- Turns one foam roller of a pool cleaner from a toothed track. 80,000 a year.
- Distances along the axis are from the machine's middle, in mm.
- Track: 20 wide, from 173 to 193. Its cogs are 3 high, 3.6 wide at the root and 1.8 at the tip, at a pitch of 7.73 when stretched. The drive pulley has 26 teeth and the roller must turn at the same speed.
- Roller core: a tube that ends at 156.5, bore 45.2, with 28 internal splines, 48.4 across and 9 deep.
- Axle: 10 mm, standing still. A flanged plain bush, 12 outside, sits at the outer end with its flange from 196 to 197.
- The side frame's face is at 197.3.
- Load: up to 3.6 N m if this roller does all the work, and about 140 N of steady track pull.
- Runs submerged among sand. The roller must fill and drain through this part.

Equal speed fixes 26 teeth, which at 7.73 mm makes a pitch diameter of 64 mm. The band bends about its middle, 2 mm up, so the teeth end at 60 mm. The grooves are 3.3 mm deep, 0.3 mm more than the cogs. A flange of 65 mm at the outer end keeps the track from running off outward; flanges on the track's idlers keep it from running inward.

I mould it in acetal, which takes up little water and runs well against the TPU. The inner end carries the 28 splines. At 3.6 N m they share about 155 N, so nothing else is needed to drive the core.

A solid wheel this thick would sink in the mould. Six pockets from the outer face leave ribs 2.4 mm thick at the floor and 1.5 mm at the outer face, which take the track's pull in to the bush. The bush itself sees 140 N on 10 x 8 mm, under 2 MPa.

Six 5 mm holes through the pockets' floors let the roller fill and drain.

CAD program (build123d, mm):

```python
"""Roller pulley."""

import math
from build123d import *

DRAFT = 1
CORNER_R, ROOT_R = 1.4, 0.8  # inside corners between walls, and at the roots of ribs and teeth
AXLE_D = 10
CORE_TO = 156.5
SPLINES, SPLINE_D, SPLINE_L = 28, 48.4, 9
FLOOD_D, FLOOD_R = 5, 16  # six holes let the roller fill and drain
TRACK_Y = 173
TRACK_W = 20
COG_H = 3
PULLEY_TEETH, PULLEY_R = 26, 30
FRAME_Y = 197.3
BUSH_L, BUSH_WALL = 9, 1


def tan(degrees):
    return math.tan(math.radians(degrees))


def polar(r, degrees, about=(0, 0)):
    return about[0] + r * math.cos(math.radians(degrees)), about[1] + r * math.sin(math.radians(degrees))


def spot(axis, u, v, w):
    """The point that lies at w along the axis; u, v are the other two coordinates in their natural order."""
    return Vector({"x": (w, u, v), "y": (u, w, v), "z": (u, v, w)}[axis])


def mirrored(half):
    """Corners with u >= 0, completed by their mirror image."""
    return [*half, *((-p[0], *p[1:]) for p in half[::-1] if p[0])]


def outline(corners, place, grow=0.0):
    """A closed wire through corners (u, v, radius), moved outward by grow; place turns u, v into a point."""
    points, count = [Vector(*c[:2]) for c in corners], len(corners)
    hand = math.copysign(1, sum(points[k - 1].cross(points[k]).Z for k in range(count)))
    ways = [(points[(k + 1) % count] - points[k]).normalized() for k in range(count)]
    turns = [math.atan2(ways[k - 1].cross(ways[k]).Z, ways[k - 1].dot(ways[k])) for k in range(count)]
    out = [Vector(w.Y, -w.X) * hand for w in ways]
    points = [p + (out[k - 1] + out[k]) * (grow / (1 + math.cos(turns[k]))) for k, p in enumerate(points)]
    radii = [max(c[2] + grow * math.copysign(1, t * hand), 0.4) if len(c) > 2 and c[2] else 0 for c, t in zip(corners, turns)]
    backs = [r * math.tan(abs(t) / 2) for r, t in zip(radii, turns)]
    need = [(backs[k] + backs[(k + 1) % count]) / (points[(k + 1) % count] - points[k]).length for k in range(count)]
    backs = [b if max(need[k - 1], need[k]) < 1 + 1e-6 else 0.97 * b / max(need[k - 1], need[k]) for k, b in enumerate(backs)]
    at, edges = lambda p: place(p.X, p.Y), []
    for k, p in enumerate(points):
        start, end, following = p - ways[k - 1] * backs[k], p + ways[k] * backs[k], points[(k + 1) % count] - ways[k] * backs[(k + 1) % count]
        if backs[k]:
            edges.append(Edge.make_three_point_arc(at(start), at(p + (ways[k] - ways[k - 1]).normalized() * backs[k] * math.tan(abs(turns[k]) / 4)), at(end)))
        if (following - end).length > 1e-4:
            edges.append(Edge.make_line(at(end), at(following)))
    return Wire(edges)


def lofted(axis, levels, ruled=True):
    """A solid through levels (place along the axis, corners, grow)."""
    return Solid.make_loft([outline(corners, lambda u, v: spot(axis, u, v, w), grow) for w, corners, grow in levels], ruled)


def prism(axis, corners, start, end, draft=0, grow=0.0):
    """An extrusion from start to end that narrows by the draft."""
    if draft:
        return lofted(axis, [(start, corners, grow), (end, corners, grow - abs(end - start) * tan(draft))])
    return Solid.extrude(Face(outline(corners, lambda u, v: spot(axis, u, v, start), grow)), spot(axis, 0, 0, end - start))


def peg(axis, at, d, start, end, draft=0):
    """A round boss or hole, d across at start, that narrows by the draft."""
    base, length = Plane(spot(axis, *at, start), z_dir=spot(axis, 0, 0, end - start)), abs(end - start)
    return Solid.make_cone(d / 2, d / 2 - length * tan(draft), length, base) if draft else Solid.make_cylinder(d / 2, length, base)


def revolved(corners, angle=360):
    """The half section (radius, z), revolved about Z."""
    return Solid.revolve(Face(outline(corners, lambda r, z: Vector(r, 0, z))), angle, Axis.Z)


def edges_at(part, z, within=math.inf):
    """The edges of a round piece that lie level at z, no further out than within."""
    return [edge for edge in part.edges() if all(abs((edge @ t).Z - z) < 0.001 and math.hypot((edge @ t).X, (edge @ t).Y) < within for t in (0, 0.4, 1))]


RIM_END, PULLEY_END = TRACK_Y + TRACK_W + 0.4, FRAME_Y - 1.3


def toothed(count, tip, depth, wide, narrow, tip_r=0, root_r=0):
    """Outline of a pulley or spline with a groove on +X: wide at the tips, narrow at the roots."""
    edge = math.sqrt(tip * tip - wide * wide / 4)
    groove = [(edge, -wide / 2, tip_r), (tip - depth, -narrow / 2, root_r), (tip - depth, narrow / 2, root_r), (edge, wide / 2, tip_r)]
    return [(*polar(t, 360 * k / count + 90, polar(r, 360 * k / count)), radius) for k in range(count) for r, t, radius in groove]


def pulley_rim(flange):
    """The teeth for the track, rounded into the flange that they stand on."""
    rim = prism("z", toothed(PULLEY_TEETH, PULLEY_R, COG_H + 0.3, 4.4, 2.4, 0.6, 1), RIM_END, TRACK_Y - 1, 0.5) + flange
    return rim.fillet(ROOT_R, edges_at(rim, RIM_END, PULLEY_R + 0.1))


def wheel_pockets(section, count, rib, turn=0):
    """The rooms between a wheel's ribs, rounded in every corner; section is (radius, z, corner radius) and open at its top, rib the thickness at the root."""
    low, top = min(corner[1] for corner in section), max(corner[1] for corner in section)
    web = prism("x", mirrored([(rib / 2, low - 0.1), (rib / 2 - (top - low) * tan(0.55), top + 0.1)]), 0, PULLEY_R)
    room = revolved(section, 360 / count) - [web, web.rotate(Axis.Z, 360 / count)]
    flanks = [face for face in room.faces().filter_by(GeomType.PLANE) if abs(face.normal_at().Z) < 0.5]
    room = room.fillet(ROOT_R, [edge for face in flanks for edge in face.edges() if edge.center().Z < top - 0.1])
    return [room.rotate(Axis.Z, turn + 360 * k / count) for k in range(count)]


def flood_holes(start, end):
    return [peg("z", polar(FLOOD_R, 60 * k + 15), FLOOD_D, start, end) for k in range(6)]


def spline():
    return toothed(SPLINES, SPLINE_D / 2, 1.9, 2.8, 1.8)


start, end, r = CORE_TO - SPLINE_L, PULLEY_END, PULLEY_R
seat, floor, step = AXLE_D / 2 + BUSH_WALL - 0.025, start + 3, TRACK_Y + 0.5
flange = revolved([(0, RIM_END), (r + 1, RIM_END), (r + 2.5, RIM_END + 0.6), (r + 2.5, end), (0, end)])
pocket = [(9, floor, CORNER_R), (19.3, floor, CORNER_R), (19.7, step, CORNER_R), (24, step, CORNER_R), (24.4, end + 1), (8.4, end + 1)]
with BuildPart() as pulley:
    add([pulley_rim(flange), prism("z", spline(), TRACK_Y - 1, start, 0.5), peg("z", (0, 0), 2 * (r - COG_H - 0.6), TRACK_Y - 1, TRACK_Y - 2.5, DRAFT)])
    add(wheel_pockets(pocket, 6, 2.4, -15), mode=Mode.SUBTRACT)  # the ribs between them take the track's pull to the bush
    with BuildSketch(Plane.XZ):
        Polygon((0, start), (5.8, start), (5.4, end - BUSH_L), (seat, end - BUSH_L), (seat, end - 0.4), (seat + 0.4, end), (0, end), align=None)
    revolve(axis=Axis.Z, mode=Mode.SUBTRACT)
    add(flood_holes(start - 1, floor + 1), mode=Mode.SUBTRACT)

result = pulley.part
```
